A stuck sewer crawler is dragged out by its tether with 4.4 kN, at any angle from level to straight up, and this bracket joins the tether's tilting knuckle to the aluminium body; 150 a year, in dirty water. From the body's rear face and the pivot's height, the pivot lies 27 mm behind, the face reaches 18 mm up, M5 threads lie 37 mm to each side and 10 mm up and down, and a 6 mm lead hole enters 19 mm right of centre. The knuckle is 20 mm wide, needs a stop 18 mm from the pivot when level and when upright, and turns on a hollow pin of 22 mm on the left (to 30 mm out) and 20 mm on the right (to 17.5 mm), whose open right end lets the leads out.

A pull at 56° above level is the hard case, as it acts square to the line from the base's top edge to the pivot, 27 mm behind that edge and 18 mm below it. It levers 4,400 N × 32.4 mm = 143 N m about the edge and loads each lower M5 screw with about 2.4 kN.

I mill the clevis in one piece from stainless 304, so no weld lies in the load path. The 88 × 36 × 9 mm base spreads the screws wide, and its rear face is the knuckle's stop.

Two cheeks start 10.2 mm from the centre and are 19.8 mm thick. The right one is loaded hardest, as it holds the pin over only 7.3 mm. Round its 20 mm bore 6 mm of metal remains, so 2.2 kN gives about 2200 / (2 × 6 × 7.3) = 25 MPa.

The pin enters from the left, and a set screw from above holds it. On the right, the bore runs on past the pin's end to meet a 6 mm lead passage into the body, sealed at the body's face by an O-ring. An M10 plug hole opens that corner, so the leads can be guided round it.

The part in FreeCAD (millimetres):

```python
"""Tether clevis, in the crawler's coordinates: x runs rearward, y to the right and z up. The body's rear face lies at x = 218, the pivot at x = 245 and z = 88."""

import FreeCAD as App
import Part
from FreeCAD import Vector

SIDES = (-1, 1)  # left, right
REAR = 218
DECK = 106
SQUEEZED = 1.15
TILT_X = 245
TILT_Z = 88
TILT_STEPS = (22, 21, 20)
CLEVIS_T, CLEVIS_IN, CLEVIS_OUT, CLEVIS_WIRE_Y, CLEVIS_SET_Y, CLEVIS_PLUG_L = 9, 10.2, 30, 19, -19, 8
CLEVIS_SCREWS = [(s * 37, TILT_Z + t * 10) for s in SIDES for t in SIDES]
X = Vector(1, 0, 0)
Y = Vector(0, 1, 0)


def bore(d, depth, start, way, lead=0.4):
    """A hole that runs from start along way, with a lead-in."""
    cone = Part.makeCone(d / 2 + lead, d / 2, lead, start, way)
    return cone.fuse(Part.makeCylinder(d / 2, depth - lead, start + way * lead, way))


plate = Part.makeBox(CLEVIS_T, 88, 2 * (DECK - TILT_Z), Vector(REAR, -44, 2 * TILT_Z - DECK))
clevis = plate.makeFillet(6, [e for e in plate.Edges if abs(e.Length - CLEVIS_T) < 1e-6])

for s in SIDES:
    y = s * CLEVIS_IN
    low, low_end = Vector(REAR + CLEVIS_T, y, TILT_Z - 16), Vector(TILT_X, y, TILT_Z - 16)
    high, high_end = Vector(REAR + CLEVIS_T, y, TILT_Z + 16), Vector(TILT_X, y, TILT_Z + 16)
    cheek = Part.Wire([
        Part.LineSegment(low, low_end).toShape(),
        Part.Arc(low_end, Vector(TILT_X + 16, y, TILT_Z), high_end).toShape(),
        Part.LineSegment(high_end, high).toShape(),
        Part.LineSegment(high, low).toShape(),
    ])
    clevis = clevis.fuse(Part.Face(cheek).extrude(Y * (s * (CLEVIS_OUT - CLEVIS_IN))))
clevis = clevis.removeSplitter()

holes = [
    bore(TILT_STEPS[0], CLEVIS_OUT, Vector(TILT_X, -CLEVIS_OUT, TILT_Z), Y, lead=0.5),
    bore(TILT_STEPS[2], CLEVIS_OUT - CLEVIS_PLUG_L - CLEVIS_IN + 0.5, Vector(TILT_X, CLEVIS_IN, TILT_Z), Y, lead=0.5),
    Part.makeCylinder(10 / 2, CLEVIS_PLUG_L, Vector(TILT_X, CLEVIS_OUT, TILT_Z), -Y),  # M10 x 1; the leads are guided round their corner through here
    Part.makeCylinder(12 / 2, SQUEEZED, Vector(REAR, CLEVIS_WIRE_Y, TILT_Z), X),
    Part.makeCylinder(6 / 2, TILT_X - REAR, Vector(REAR, CLEVIS_WIRE_Y, TILT_Z), X),
]
holes += [Part.makeCylinder(5.5 / 2, CLEVIS_T, Vector(REAR, y, z), X) for y, z in CLEVIS_SCREWS]
holes.append(Part.makeCylinder(4 / 2, 16 + 1, Vector(TILT_X, CLEVIS_SET_Y, TILT_Z)))
for hole in holes:
    clevis = clevis.cut(hole)

result = clevis.removeSplitter()
Part.show(result)
```
